A desktop robot stands on the middle panel of a three-part board, and one of these extends it on each side, holding two loose bins of 150 x 102 mm and keeping the robot from tipping. The middle panel is 8 mm thick and 521 mm long, and the tops must lie flush. Its long edge, the datum, has three dovetails, one at mid-length and one 180 mm to each side: 24 mm wide at the neck, 34 at the head, 16 long. Steel plates, 30 mm wide and 2.66 thick, bridge the seam from below, 130 mm to each side of mid-length, and reach 50 mm in. Their M3 screws sit 15 and 40 mm from the seam. A stretched arm puts about 1 N m on the seam. The bench allows 268 mm beyond it. 2,400 a year.

To lie flush on top and flat on the bench, the panel takes its neighbour's 8 mm. I cut it from acrylic sheet by laser, which also cuts the dovetail sockets in the same pass. They have 0.2 mm of play at the neck and in depth, so the panels drop together without force on a brittle edge.

It is 521 mm long and 212.5 wide. That holds both bins in a row with room round them, and puts the edge on which the robot would tip 212.5 mm further out.

The dovetails keep the panels from parting but don't stop the seam from folding. The steel plates do that, in pockets milled 2.8 mm deep from below, so they stay clear of the bench. Four 4 mm holes take heat-set M3 inserts; they go 6.8 mm deep in all and leave 1.2 mm, so the top stays unbroken. The two outer corners are rounded to 5 mm.

CAD program (FreeCAD, mm):

```python
"""Side panel, drawn where it lies in the board: the origin is on the robot's axis, at the underside, with Z up.
The seam with the middle panel runs along y = 106.25, and its mid-length is at x = 167.5."""

import FreeCAD as App
import Part
from FreeCAD import Vector

BOARD_T = 8
KIT_L = 521
KIT_W = 637.5
KIT_BACK = 93
KIT_CORNER = 5
DOVETAIL, DOVETAIL_PITCH = (24, 34, 16), 180  # neck, head, depth
DOVETAIL_PLAY = 0.2
JOINER, JOINER_R, JOINER_PITCH, JOINER_HOLES = (30, 100, 2.66), 6, 260, (15, 40)  # two plates under each seam make the board one foot; their screws from the seam
JOINER_PLAY, JOINER_POCKET = 0.3, 2.8
JOINER_INSERT = (4, 3)


def drilled(points, d, z0, z1):
    return [Part.makeCylinder(d / 2, z1 - z0, Vector(x, y, z0)) for x, y in points]


def upright_edges(shape, y_min):
    """The edges along Z that lie beyond y_min."""
    return [e for e in shape.Edges if e.BoundBox.ZLength > 1 and e.CenterOfMass.y > y_min]


PANEL_X, PANEL_Y = KIT_L / 2 - KIT_BACK, KIT_W / 6
JOINER_X = [PANEL_X + side * JOINER_PITCH / 2 for side in (-1, 1)]
JOINERS = [(x, PANEL_Y) for x in JOINER_X]
SIDE_INSERTS = [(x, y + dy) for x, y in JOINERS for dy in JOINER_HOLES]
INSERT_FLOOR = JOINER_POCKET + JOINER_INSERT[1] + 1


def dovetails(play=0):
    neck, head, deep = DOVETAIL[0] / 2 + play, DOVETAIL[1] / 2 + 1.5 * play, DOVETAIL[2] + play
    corners = [(-neck, 0), (neck, 0), (head, deep), (-head, deep), (-neck, 0)]
    tails = []
    for k in (-1, 0, 1):
        x0 = PANEL_X + k * DOVETAIL_PITCH
        outline = Part.makePolygon([Vector(x0 + x, PANEL_Y + y, 0) for x, y in corners])
        tail = Part.Face(outline).extrude(Vector(0, 0, BOARD_T))
        tails.append(tail.makeFillet(2, upright_edges(tail, PANEL_Y + deep / 2)))
    return tails


def side_board():
    board = Part.makeBox(KIT_L, 2 * PANEL_Y, BOARD_T, Vector(-KIT_BACK, PANEL_Y, 0))
    board = board.makeFillet(KIT_CORNER, upright_edges(board, 2 * PANEL_Y))
    return board.cut(dovetails(DOVETAIL_PLAY))


def joiner_seats(inserts):
    """The plates' pockets in the underside of the board, and the holes of these inserts."""
    length, width = JOINER[0] + 2 * JOINER_PLAY, JOINER[1] + 2 * JOINER_PLAY
    pockets = []
    for x, y in JOINERS:
        pocket = Part.makeBox(length, width, JOINER_POCKET, Vector(x - length / 2, y - width / 2, 0))
        pockets.append(pocket.makeFillet(JOINER_R + JOINER_PLAY, upright_edges(pocket, y - width)))
    return [*pockets, *drilled(inserts, JOINER_INSERT[0], JOINER_POCKET, INSERT_FLOOR)]


panel = side_board().cut(joiner_seats(SIDE_INSERTS))

result = panel.removeSplitter()
Part.show(result)
```
